A vacuum pump's motor rotor runs in the gear case's oil mist, while its stator must stay dry. A fixed wall has to part the two without a shaft seal. Heights are from the gear case's pilot face.

- Rotor: 60.5 mm across, from 19 to 69 mm; the shaft's tip is at 79.5 mm. It turns at 3,000 rpm.
- Stator: 67 mm bore over the same length, with a 200 Hz field that must pass the wall with little loss.
- Pilot face: 64 mm opening for the rotor, with an O-ring 78 x 3 mm round it.
- Motor frame: a 116 mm recess centres the part, and its shoulder, of 106 mm bore, stands 1.5 mm above the pilot face.
- Epoxy is poured round the outside under vacuum, up to 85 mm. None may leak in.
- It meets PFPE oil at about 100 °C.
- 1,000 a year.

The wall stands in a 200 Hz field. A metal one would carry eddy currents and heat up, so it is plastic. PPS with 40% glass withstands hot oil and is stiff enough to be thin.

The cup is closed at one end, so the only joint is a flat flange on a static O-ring. The flange is 115.8 mm across, which centres it in the frame, and 1.5 mm thick to fill the space under the shoulder. Epoxy backs it where the O-ring presses.

The wall is also 1.5 mm, since every millimetre here widens the magnetic gap. From 66.9 mm outside it narrows with 0.5° of draft. At the rotor's far end about 1.1 mm remains all round. The inside is 81 mm deep, 1.5 mm beyond the shaft's tip.

The plastic enters at the middle of the closed end and flows evenly down the wall, which therefore has no weld line to leak.

The part in build123d (millimetres):

```python
"""Motor can."""

from math import radians, tan
from build123d import *

STATOR_BORE = 67
PILOT_D = 116
CAN_WALL = 1.5
CAN_L = 83
CAN_D = STATOR_BORE - 0.1
CAN_DRAFT = 0.5
CAN_END_T = 2
CAN_FLANGE_D = PILOT_D - 0.2
CUT = Mode.SUBTRACT


def turn(*profile, mode=Mode.ADD):
    """Revolves a closed profile of (diameter, z) about Z."""
    with BuildSketch(Plane.XZ) as section:
        Polygon(*[(d / 2, z) for d, z in profile], align=None)
    revolve(section.sketch, Axis.Z, mode=mode)


CAN_END_D = CAN_D - 2 * (CAN_L - CAN_WALL) * tan(radians(CAN_DRAFT))


def can_outline():
    """Half section of all that the can's outside encloses."""
    with BuildSketch(Plane.XZ, mode=Mode.PRIVATE) as section:
        Polygon((0, 0), (CAN_FLANGE_D / 2, 0), (CAN_FLANGE_D / 2 - 0.4, CAN_WALL), (CAN_D / 2, CAN_WALL), (CAN_END_D / 2, CAN_L), (0, CAN_L),
                align=None)
        for corner, radius in (((CAN_D / 2, CAN_WALL), CAN_WALL / 2), ((CAN_END_D / 2, CAN_L), 3 * CAN_WALL)):
            fillet(section.vertices().sort_by_distance(corner)[0], radius)
    return section.sketch


with BuildPart() as part:
    revolve(can_outline(), Axis.Z)
    turn((0, 0), (CAN_D - 2 * CAN_WALL, 0), (CAN_END_D - 2 * CAN_WALL, CAN_L - CAN_END_T), (0, CAN_L - CAN_END_T), mode=CUT)
    fillet(part.edges(Select.LAST).filter_by(GeomType.CIRCLE), 1.5 * CAN_WALL)

result = part.part
```
